This shaft takes the last gear stage's torque out of a robot servo to the user's horn. Heights run up from the lower bearing's underside.

- Lower bearing: 5 mm bore, z = 0 to 4; upper: 6 mm bore, z = 15.1 to 18.6, in a cover that lifts off
- Driven by a pinion at 11 mm centres: module 0.4, 12 teeth, shift +0.4, pressure angle 20°, teeth from z = 7.8 to 12.35; ratio near 3.6
- Other wheels come within 3.47 mm of the axis, at z = 4.3 to 5.6 and 12.35 to 14.75
- The gear room's wall has a radius of 9 mm
- Horn: 25-tooth spline, 5.9 mm across, z = 20.9 to 24.9, with an M3 centre screw; the cover's hole is 6.1 mm
- A magnet carrier's 3.02 mm stem, 3 long, is pressed into the lower end
- 3.92 N m at stall; low mass wanted; 15,000 a year

The 11 mm centres and the ratio give 43 teeth. At stall they carry 3.92 / 0.0086 = 456 N, so wheel and shaft are one piece of 16MnCr5, with no joint to slip. It is turned from bar, hobbed, case-hardened below the spline, and ground on its journals.

The face is 4.2 mm wide, which leaves 0.35 under the wheel above. The upper shoulder is 6.6 mm across and clears that wheel by 0.17. It stops 0.15 short of the upper bearing, as end play. Both journals are 0.01 under their bores, so the cover lifts off without force through the balls.

Eight 2.8 mm holes in the web save 1.6 g; the bridges between them see only about 17 MPa in shear. The spline's V grooves are milled and run out into a neck 5 mm across. With the M3 thread inside, that neck is the weakest section, at 184 MPa in shear. Spline and thread stay soft.

The model, in CadQuery:

```python
"""Output shaft."""

import math
import cadquery as cq

BOTTOM_H, MIDDLE_H, TOP_H = 8, 19, 13
BOSS_H = 1.5
LEAD = 0.3  # chamfer of the lower journal's end and of the mouth of the stem's hole
BREAK = 0.15  # chamfer of small turned edges
SLACK = 0.1  # between faces that mustn't meet, and the finest chamfer
IDLER_L = 5.5
BASE_Z = IDLER_L
LOW_SEAM_Z = BASE_Z + BOTTOM_H
HIGH_SEAM_Z = LOW_SEAM_Z + MIDDLE_H
TOP_Z = HIGH_SEAM_Z + TOP_H


class Thread:
    def __init__(self, d, pitch):
        self.d = d
        self.pitch = pitch

    @property
    def core(self):
        return self.d - self.pitch

    def drilled(self, length):
        """Depth of the tapping hole's full diameter under a thread of that length."""
        return length + 1.75 * self.pitch


M3 = Thread(3, 0.5)
DRILL_POINT = 140


class Gear:
    def __init__(self, module, teeth, shift):
        self.module = module
        self.teeth = teeth
        self.shift = shift

    @property
    def pitch_r(self):
        return self.module * self.teeth / 2

    @property
    def tip_r(self):
        return self.pitch_r + self.module * (1 + self.shift)

    @property
    def root_r(self):
        return self.pitch_r - self.module * (1.25 - self.shift)


PRESSURE_ANGLE = 20
THINNING = 0.01  # off each tooth: 0.02 of backlash in a mesh
OUTPUT_WHEEL = Gear(0.4, 43, -0.4)
FIRST_FACE, SECOND_FACE, THIRD_FACE, OUTPUT_FACE = 1.3, 1.5, 2.4, 4.2
END_PLAY = 0.15  # of each gear and of the output: more than the heights that make it can stray
GEAR_GAP = END_PLAY + 0.2  # between gears that pass over each other
WHEEL_FILLET = 0.5
WEB_HOLES, WEB_HOLE_D, WEB_HOLE_R = 8, 2.8, 5.35  # they lighten the output wheel
FLANGE_T = 0.6
NEST_H = 0.3


class Bearing:
    def __init__(self, bore, width, shoulder_d):
        self.bore = bore
        self.width = width
        self.shoulder_d = shoulder_d

    @property
    def journal_d(self):
        return self.bore - 0.01  # g6: the cover lifts off, and no pressing force passes through the balls


UPPER_BEARING, LOWER_BEARING = Bearing(6, 3.5, 6.6), Bearing(5, 4, 6.2)
DECK_Z = 30.1
FIRST_PINION_Z = DECK_Z + FLANGE_T
FIRST_WHEEL_Z = FIRST_PINION_Z - NEST_H
SECOND_WHEEL_Z = FIRST_WHEEL_Z + FIRST_FACE + GEAR_GAP
OUTPUT_WHEEL_Z = SECOND_WHEEL_Z + SECOND_FACE + GEAR_GAP
THIRD_WHEEL_Z = OUTPUT_WHEEL_Z + OUTPUT_FACE + GEAR_GAP
LOWER_BEARING_Z, UPPER_BEARING_Z = DECK_Z - LOWER_BEARING.width, THIRD_WHEEL_Z + THIRD_FACE + GEAR_GAP
SPLINE_TEETH, SPLINE_D, SPLINE_PROUD, SPLINE_L, SPLINE_CHAMFER = 25, 5.9, 4, 4.2, 0.25
SERRATION_ROOT_D = 5.2  # square V grooves, which leave lands of 0.08
NECK_D, NECK_L = 5, 2  # the cutters run out here, inside the cover's hole
HORN_THREAD_L = 5
SHAFT_TOP_Z = TOP_Z + BOSS_H + SPLINE_PROUD
UPPER_SHOULDER_Z = UPPER_BEARING_Z - END_PLAY
STEM_D, STEM_L, STEM_DRILL_D, STEM_HOLE_L = 3, 3, 2.9, 15  # the magnet holder's stem and its hole
REAMER_RUN = 0.5


def turned(corners):
    """(radius, height) corners, revolved about z."""
    return cq.Workplane("XZ").polyline(corners).close().revolve(360, (0, 0, 0), (0, 1, 0))


def point_length(d):
    return d / 2 / math.tan(math.radians(DRILL_POINT / 2))


def ring(tool, radius, start_angle, count):
    """Copies of a tool, each turned to its place round z."""
    return (
        cq.Workplane("XY")
        .polarArray(radius, start_angle, 360, count)
        .eachpoint(lambda place: tool.val().moved(place))
    )


def tapped_hole(thread, length, top):
    """A blind tapped hole downward from the given height, with a chamfer at its mouth."""
    r, core, deep = thread.d / 2, thread.core / 2, thread.drilled(length)
    return turned([
        (0, top),
        (r + SLACK, top),
        (r, top - SLACK),
        (r, top - length),
        (core, top - length),
        (core, top - deep),
        (0, top - deep - point_length(thread.core)),
    ])


def tooth_gaps(gear, low, face):
    """The involute gaps of a gear that has a tooth on +x."""
    pressure = math.radians(PRESSURE_ANGLE)
    base_r, outer_r = gear.pitch_r * math.cos(pressure), gear.tip_r + 0.01
    gap_at_pitch = gear.module * (math.pi / 2 - 2 * gear.shift * math.tan(pressure)) + THINNING

    def flank_point(radius):
        roll = math.acos(min(1, base_r / radius))
        angle = gap_at_pitch / (2 * gear.pitch_r) + math.tan(roll) - roll - (math.tan(pressure) - pressure)
        return radius * math.cos(angle), radius * math.sin(angle)

    flank = [flank_point(base_r + (outer_r - base_r) * (k / 5) ** 1.5) for k in range(6)]
    other_flank = [(x, -y) for x, y in reversed(flank)]
    foot_x, foot_y = (c * gear.root_r / base_r for c in flank[0])
    gap = (
        cq.Workplane("XY", origin=(0, 0, low))
        .moveTo(foot_x, foot_y)
        .lineTo(*flank[0])
        .spline(flank[1:], includeCurrent=True)
        .lineTo(outer_r + gear.module, 0)
        .lineTo(*other_flank[0])
        .spline(other_flank[1:], includeCurrent=True)
        .lineTo(foot_x, -foot_y)
        .threePointArc((gear.root_r, 0), (foot_x, foot_y))
        .close()
        .extrude(face)
    )
    return ring(gap, 0, 180 / gear.teeth, gear.teeth)


def output_shaft_profile():
    """Origin at the lower end, level with the lower bearing's underside."""
    wheel, shoulder, top = (z - LOWER_BEARING_Z for z in (OUTPUT_WHEEL_Z, UPPER_SHOULDER_Z, SHAFT_TOP_Z))
    neck = top - SPLINE_L - NECK_L
    lower_r, upper_r = LOWER_BEARING.journal_d / 2, UPPER_BEARING.journal_d / 2
    tip_r = OUTPUT_WHEEL.tip_r
    return [
        (0, 0),
        (lower_r - LEAD, 0),
        (lower_r, LEAD),
        (lower_r, LOWER_BEARING.width),
        (LOWER_BEARING.shoulder_d / 2, LOWER_BEARING.width),
        (LOWER_BEARING.shoulder_d / 2, wheel),
        (tip_r - BREAK, wheel),
        (tip_r, wheel + BREAK),
        (tip_r, wheel + OUTPUT_FACE - BREAK),
        (tip_r - BREAK, wheel + OUTPUT_FACE),
        (UPPER_BEARING.shoulder_d / 2, wheel + OUTPUT_FACE),
        (UPPER_BEARING.shoulder_d / 2, shoulder),
        (upper_r, shoulder),
        (upper_r, neck),
        (NECK_D / 2, neck),
        (NECK_D / 2, neck + NECK_L),
        (SPLINE_D / 2, neck + NECK_L),
        (SPLINE_D / 2, top - SPLINE_CHAMFER),
        (SPLINE_D / 2 - SPLINE_CHAMFER, top),
        (0, top),
    ]


def serration_grooves(top):
    depth = SPLINE_D - SERRATION_ROOT_D
    groove = (
        cq.Workplane("XY", origin=(0, 0, top))
        .polyline([(0, 0), (depth, -depth), (depth, depth)])
        .close()
        .extrude(-SPLINE_L)
    )
    return ring(groove, SERRATION_ROOT_D / 2, 0, SPLINE_TEETH)


wheel, top = OUTPUT_WHEEL_Z - LOWER_BEARING_Z, SHAFT_TOP_Z - LOWER_BEARING_Z
wheel_corners = [(LOWER_BEARING.shoulder_d, wheel), (UPPER_BEARING.shoulder_d, wheel + OUTPUT_FACE)]


def at_wheel_corner(edge):
    return edge.geomType() == "CIRCLE" and any(
        math.dist((2 * edge.radius(), edge.Center().z), corner) < 0.001 for corner in wheel_corners
    )


shaft = turned(output_shaft_profile()).edges().filter(at_wheel_corner).fillet(WHEEL_FILLET)
shaft = shaft.cut(tooth_gaps(OUTPUT_WHEEL, wheel, OUTPUT_FACE))
web_holes = (
    cq.Workplane("XY", origin=(0, 0, wheel))
    .polarArray(WEB_HOLE_R, 0, 360, WEB_HOLES)
    .circle(WEB_HOLE_D / 2)
    .extrude(OUTPUT_FACE)
)
shaft = shaft.cut(web_holes)
shaft = shaft.cut(serration_grooves(top))
shaft = shaft.cut(tapped_hole(M3, HORN_THREAD_L, top))

# hole for the magnet holder: ground at its mouth, drilled beyond
stem_hole = turned([
    (0, 0),
    (STEM_D / 2 + LEAD, 0),
    (STEM_D / 2, LEAD),
    (STEM_D / 2, STEM_L + REAMER_RUN),
    (STEM_DRILL_D / 2, STEM_L + REAMER_RUN),
    (STEM_DRILL_D / 2, STEM_HOLE_L),
    (0, STEM_HOLE_L + point_length(STEM_DRILL_D)),
])
result = shaft.cut(stem_hole)
```
